Needed: a propeller that turns clockwise, seen from above, for a toy quadcopter of 135 g. Each aircraft uses two, 200,000 a year in all.

- Lift: 34 g in hover and 51 g at 5,800 rpm, for at most 5.6 mN m.
- A blocked blade meets 12 mN m.
- Drive stem, heights from its top face: 3.9 mm across, widening 0.7° a side downward; two flats 3.1 mm apart over the top 4.5 mm; a foot 5 mm across from −9.4 mm down.
- Fixing: one 1.4 x 5 tapping screw from above, head 2.7 x 1.15 mm.
- Obstacles: guard spokes from 73 mm radius; a motor cap 12.3 mm across, its centre 10 mm off the axis, up to −8.2 mm.
- It hits walls, grass and fingers.
- The other hand of propeller fits the same stem. Arms for this one carry a single raised pip, and the owner must be able to match them by touch.

Blades that hit things should bend, so I mould the propeller in PP. A diameter of 135 mm leaves over 5 mm to the spokes. A large disc needs the least power for its lift.

The chord is about 18 mm near the hub and 11 mm near the tip, and the pitch falls from 18° to 11° as the blade's speed rises outward. My estimate is 51 g and 5.5 mN m at 5,800 rpm, to be tested. Half that lift, 0.25 N, acting some 37 mm out from the weakest section beside the hub, 13 x 1.3 mm, bends it to about 2.5 MPa.

The hub is 11.5 mm long and about 6 mm across. Its bore follows the stem with 0.05 mm a side, but its flats are 0.05 mm tighter overall and wedge, so the propeller can't rock. The screw head sinks into the top and clamps 1 mm of hub.

One pip under each blade matches the arm; having it on both keeps the balance.

The part in build123d (millimetres):

```python
"""Propeller CW. z = 0 is the top of the hub, 2.3 mm above the top face of the drive stem, which is called the collar here."""

import math
from build123d import *

SLIGHT_DRAFT = 0.7  # on bosses, ribs and tubes
SNUG = 0.05  # a fit that fingers push home
PLAY = 0.1  # a side, between mouldings
LEAD_IN = 0.3
CLEAR_D = 1.7
HEAD_SEAT_D = 3
GRIP = 1  # plastic under a head: it leaves two diameters of full thread in the boss
PIP_D = 1.2
PIP_H = 0.4
PIP_PITCH = 2.4
BLADE_PIPS_AT = 20
COLLAR_D = 3.9
COLLAR_FLATS = 3.1
COLLAR_FLAT_H = 4.5
PROP_Z, HUB_D, HUB_H, HUB_SINK = 27, 6.1, 11.5, 1.3
BLADE_ROOT = [(0, 5.2, -1.1, -5.2, -1.1, 0, 1.7), (4, 4.8, -0.8, -6.3, -2, 0.2, 1.6), (8, 4.5, -0.7, -8.6, -3.7, 0.5, 1.3), (12.5, 4.3, -0.6, -13, -6.2, 0.9, 1.2)]
BLADE_SPAN = [BLADE_ROOT[-1], (30, 4.6, -0.5, -10.6, -5.4, 0.9, 1.1), (48, 4.9, -0.4, -8.1, -3.9, 0.8, 1), (65, 5.2, -0.4, -5.6, -2.5, 0.6, 0.9)]
BLADE_TIP = [BLADE_SPAN[-1], (66.2, 4.9, -0.4, -5.2, -2.4, 0.5, 0.9), (67, 4.3, -0.4, -4.5, -2.2, 0.4, 0.9), (67.5, 3.2, -0.5, -3.3, -1.8, 0.3, 0.9)]
COLLAR_TOP = PROP_Z - HUB_SINK - GRIP
DOWN = (Align.CENTER, Align.CENTER, Align.MAX)


def both_sides(x, y):
    return Locations((x, y), (x, -y))


def post(x, y, d, start, end, draft=SLIGHT_DRAFT):
    """A boss or core pin that is d across at its end and grows toward its start."""
    length, base = abs(end - start), Plane((x, y, start), z_dir=(0, 0, end - start))
    return Solid.make_cone(d / 2 + length * math.tan(math.radians(draft)), d / 2, length, base) if draft else Solid.make_cylinder(d / 2, length, base)


def pip_row(hand):
    return GridLocations(0, PIP_PITCH, 1, 1 if hand < 0 else 2)


def blade_curve(row, along):
    """A point of the camber line: along runs from -1 at the trailing edge to 1 at the leading edge."""
    x, lead_y, lead_z, trail_y, trail_z, camber, _ = row
    share = (along + 1) / 2
    return Vector(x, trail_y + (lead_y - trail_y) * share, trail_z + (lead_z - trail_z) * share + camber * (1 - along**2))


def blade_section(row):
    """Back, tail, face and nose of the blade."""
    def at(turn):
        t = math.radians(turn)
        return blade_curve(row, math.cos(t)) + Vector(0, 0, row[-1] / 2 * math.copysign(abs(round(math.sin(t), 9)) ** 0.45, math.sin(t)))

    quarters = ((25, 55, 90, 125, 155), (155, 170, 180, 190, 205), (205, 235, 270, 305, 335), (335, 350, 360, 370, 385))
    return Wire([Edge.make_spline([at(t) for t in turns], [at(t + 1) - at(t - 1) for t in (turns[0], turns[-1])]) for turns in quarters])


def blade_stretches(hand):
    """The rows from tip to tip, in five stretches; hand is 1 for a propeller that turns anticlockwise."""
    opposite = lambda rows: [(-x, -ty, tz, -ly, lz, c, t) for x, ly, lz, ty, tz, c, t in rows[::-1]]
    stretches = [opposite(BLADE_TIP), opposite(BLADE_SPAN), opposite(BLADE_ROOT)[:-1] + BLADE_ROOT, BLADE_SPAN, BLADE_TIP]
    return [[(hand * x, *rest) for x, *rest in rows][::hand] for rows in stretches]


def collar_key(play, bottom):
    """The collar's stem with its two flats, up to z = 0. The play is round the stem only: the flats wedge in the hub, so that it can't rock under its screw."""
    with BuildPart() as stem:
        add(post(0, 0, COLLAR_D + 2 * play, bottom, 0))
        with BuildSketch(), both_sides(0, COLLAR_FLATS / 2 - play / 2 + COLLAR_D / 2):
            Rectangle(2 * COLLAR_D, COLLAR_D)
        extrude(amount=4 * play - COLLAR_FLAT_H, taper=SLIGHT_DRAFT, mode=Mode.SUBTRACT)
    return stem.part


hand = -1

with BuildPart() as prop:
    for rows in blade_stretches(hand):
        add(Solid.make_loft([blade_section(row) for row in rows]))
    share = (BLADE_PIPS_AT - BLADE_SPAN[0][0]) / (BLADE_SPAN[1][0] - BLADE_SPAN[0][0])
    row = [a + (b - a) * share for a, b in zip(*BLADE_SPAN[:2])]
    middle = blade_curve(row, 0)
    for way in (1, -1):  # on both blades, for balance
        with Locations(Location((way * hand * middle.X, way * middle.Y, middle.Z), (0, 0, 90))), pip_row(hand):
            Cone(PIP_D / 4, PIP_D / 2 + PLAY, row[-1] / 2 + PIP_H, align=DOWN)
    add(post(0, 0, HUB_D - 2 * PLAY, -HUB_SINK, -HUB_H))
    add(post(0, 0, HUB_D - 2 * LEAD_IN, -HUB_SINK, 0, 3))
    CounterBoreHole(CLEAR_D / 2, HEAD_SEAT_D / 2, HUB_SINK, HUB_H)
    with Locations((0, 0, COLLAR_TOP - PROP_Z)):
        add(collar_key(SNUG, -HUB_H), mode=Mode.SUBTRACT)
    chamfer(prop.edges().group_by(Axis.Z)[0].sort_by(SortBy.RADIUS)[0], LEAD_IN)

result = prop.part
```
